Cables from a robot's base end behind its elbow and continue from there to four motors. This part carries their connectors, across the round rear opening of the elbow housing, 170 mm wide; 300 are needed a year. From the centre, x across and y up, M4 threads stand at x ±78, y 0. It holds four snap-in power sockets of 10 × 14 mm, four encoder sockets of 8 × 17 mm, all made for a 3 mm panel, and an M32 cable gland on the centre, whose nut is 36 mm across flats. Two earth wires end here on M4 screws. Eight leads pass below it and need 50 mm of free height from the bottom of the opening; two pass above and need 35 mm. The room is sealed and dry. Plugs are pushed in by hand.

The sockets fix the thickness at 3 mm, and the earth wires call for a conductor that takes threads. Mild steel does both: laser-cut, tapped in a jig, then zinc-plated so that the earth contacts stay clean.

The plate is a disc of 165 mm, which clears the opening by 2.5 mm all round, cut off flat at y −24 and y +42. That leaves 61 mm of height free below and 43 mm above for the leads.

The gland's hole is 32.5 mm. Four sockets stand on each side of it, in two columns at x ±36 and ±56 and two rows at y 2 and 28. The inner columns leave room to turn the gland's nut. Each cut-out is 0.3 mm larger than its socket, so it snaps in without filing. The earth threads sit at x ±48, y −15, below the sockets.

The model, in CadQuery:

```python
"""Elbow plug plate."""

import cadquery as cq

BARREL_R = 91
POWER_SOCKET = (10, 14)
ENCODER_SOCKET = (8, 17)
PLUG_PLATE_T = 3
PLUGGED = [f"{axis} {kind}" for axis in ("flange", "bend", "elbow", "roll") for kind in ("power", "encoder")]  # coded A to D by axis
SOCKET_SIZES = [POWER_SOCKET if "power" in lead else ENCODER_SOCKET for lead in PLUGGED]
PLUG_PLATE_R, PLUG_PLATE_Y, PLUG_PLATE_SPOTS, PLATE_EARTHS = 82.5, (-24, 42), [(-78, 0), (78, 0)], [(-48, -15), (48, -15)]  # across the barrel's rear end
ELBOW_SOCKET_SPOTS = [(56, 2), (36, 28), (-56, 2), (-36, 2), (-36, 28), (-56, 28), (36, 2), (56, 28)]  # in that order
LEAD_GLAND_D = 32
CLEAR = {3: 3.4, 4: 4.5, 5: 5.5, 6: 6.6, 8: 9, 10: 11, 12: 13.5, 16: 18}


def elbow_plug_blank():
    low, high = PLUG_PLATE_Y
    band = (
        cq.Workplane("XY")
        .center(0, (high + low) / 2)
        .rect(2 * BARREL_R, high - low)
        .extrude(PLUG_PLATE_T)
    )
    blank = (
        cq.Workplane("XY")
        .circle(PLUG_PLATE_R)
        .extrude(PLUG_PLATE_T)
        .intersect(band)
        .faces(">Z").workplane(origin=(0, 0, 0))
        .hole(LEAD_GLAND_D + 0.5)
        .faces(">Z").workplane(origin=(0, 0, 0))
        .pushPoints(PLUG_PLATE_SPOTS)
        .hole(CLEAR[4])
    )
    for spot, (width, length) in zip(ELBOW_SOCKET_SPOTS, SOCKET_SIZES):
        blank = (
            blank.faces(">Z").workplane(origin=(0, 0, 0))
            .center(*spot)
            .rect(width + 0.3, length + 0.3)
            .cutThruAll()
        )
    return blank


# earth screws
plate = (
    elbow_plug_blank()
    .faces(">Z").workplane(origin=(0, 0, 0))
    .pushPoints(PLATE_EARTHS)
    .hole(4)
)

result = plate
```
